The suction fan of a cleaning robot is a flat blower. This piece closes its housing from above and carries the suction duct. Origin on the fan's axis, y to the rear, heights z from the ground the robot stands on.

- Housing: rim at z = 35.2 mm. It is a spiral of four arcs with inner radii of 30, 33, 36 and 39 mm and a 1.8 mm wall. Its outlet, from y = 22.5 to 40.5 mm, ends at x = -34 mm.
- Housing screws, 2.2 mm: (-33.6, 6), (40.5, 10), (-8, 43.2).
- Impeller: 56 mm across, blades up to z = 34.5 mm. It needs an inlet 26 mm across.
- Duct: stands on top, 66 mm wide at its front face, y = -38 mm. Two 2.2 mm screws at (±15, -25) pull it down on seats at z = 42.8 mm.
- A soft gasket presses on that front face; its lower strip covers z = 34 to 36.4 mm.
- 350 Pa; 30,000 a year.

Pressure asks for little: 350 Pa on a circle of 76 mm is 1.6 N. A flat ABS plate 1.6 mm thick will do, moulded in a plain two-plate tool.

Its outline joins the spiral housing's with the duct's, so one plate is both the fan's lid and the duct's floor. The blades pass 0.7 mm below it, which limits the air that leaks back over them. The 26 mm inlet has a 0.7 mm chamfer on its upper edge to ease the air in.

The gasket's lower strip is taller than the plate's edge. A lip 66 mm long therefore hangs from the front edge down to z = 32.8 mm and gives the strip a full face to press on. It also stiffens the corners that overhang the housing.

Two posts, 5 mm across, rise to z = 42.8 mm with pilot holes for the duct's screws. That puts the thread in the posts and leaves the plate thin.

The part in CadQuery (millimetres):

```python
"""Fan cover."""

import math
import cadquery as cq


def both(*places):
    """Each place (x, y) on the left, then on the right."""
    return [(s * x, y) for x, y in places for s in (1, -1)]


LOW_DRAFT = 0.6
THIN_WALL = 1.6
SMALL = 2.2  # thread-forming screws
PILOT = {SMALL: 1.75}
PASS = {SMALL: 2.5}
BOSS = {SMALL: 5}
FAN = (25, 88)
INLET_D = 26
SCROLL_R = 30
SCROLL_GROWTH = 3
FAN_COVER_Z = 35.2
DUCT_TOP = 46.6
DUCT_FACE = 50
DUCT_W = 66
FAN_COVER_SCREWS = [(-33.6, 6), (40.5, 10), (-8, 43.2)]
DUCT_SCREWS = both((15, -25))


def level(z):
    return cq.Workplane("XY", origin=(0, 0, z))


def polar(centre, r, angle):
    t = math.radians(angle)
    return (centre[0] + r * math.cos(t), centre[1] + r * math.sin(t))


def posts(at, d, z0, z1, draft=LOW_DRAFT):
    """Round posts and bosses, or cored holes, narrower at z1."""
    h = abs(z1 - z0)
    tip = d / 2 - h * math.tan(math.radians(draft))
    post = cq.Solid.makeCone(d / 2, tip, h, cq.Vector(0, 0, 0), cq.Vector(0, 0, z1 - z0))
    return level(z0).pushPoints(at).eachpoint(lambda loc: post.moved(loc), True)


def scroll_plan(plane, grow, mouth=-34):
    """A volute of four arcs, and the outlet."""
    a, r = SCROLL_GROWTH / 2, SCROLL_R + grow
    side = SCROLL_R - 7.5 - grow
    start = 180 - math.degrees(math.asin((side + a) / r))
    plan = plane.moveTo(*polar((-a, -a), r, start)).threePointArc(
        polar((-a, -a), r, (start + 180) / 2), polar((-a, -a), r, 180)
    )
    for k, centre in enumerate(((a, -a), (a, a), (-a, a)), 1):
        rk = r + k * SCROLL_GROWTH
        end = polar(centre, rk, 180 + 90 * k)
        plan = plan.threePointArc(polar(centre, rk, 135 + 90 * k), end)
    return plan.lineTo(mouth, end[1]).lineTo(mouth, side).close()


def duct_plan(plane):
    face, half, r = DUCT_FACE - FAN[1], DUCT_W / 2, INLET_D / 2 + 4.5
    knee = face + 7
    return (
        plane.moveTo(*polar((0, 0), r, 25))
        .threePointArc((0, r), polar((0, 0), r, 155))
        .lineTo(-half, knee)
        .lineTo(-half, face)
        .lineTo(half, face)
        .lineTo(half, knee)
        .close()
    )


top, face = FAN_COVER_Z + THIN_WALL, DUCT_FACE - FAN[1]
base = level(FAN_COVER_Z)

cover = (
    scroll_plan(base, 1.7)
    .extrude(THIN_WALL)
    .union(duct_plan(level(FAN_COVER_Z)).extrude(THIN_WALL))
)
for screw in FAN_COVER_SCREWS:
    cover = cover.union(
        level(FAN_COVER_Z).pushPoints([screw]).circle(BOSS[SMALL] / 2 + 0.2).extrude(THIN_WALL)
    )
cover = cover.cut(level(FAN_COVER_Z).circle(INLET_D / 2).extrude(THIN_WALL))
cover = (
    cover.faces(">Z")
    .edges("%CIRCLE")
    .filter(lambda e: abs(e.radius() - INLET_D / 2) < 0.01)
    .chamfer(0.7)
)
cover = cover.union(level(FAN_COVER_Z).center(0, face + 0.6).rect(DUCT_W, 1.2).extrude(-2.4))
cover = cover.union(posts(DUCT_SCREWS, BOSS[SMALL], top, DUCT_TOP - 3.8))
cover = cover.cut(posts(DUCT_SCREWS, PILOT[SMALL], DUCT_TOP - 3.8, top))
cover = cover.cut(
    level(FAN_COVER_Z).pushPoints(FAN_COVER_SCREWS).circle(PASS[SMALL] / 2).extrude(THIN_WALL)
)

result = cover
```
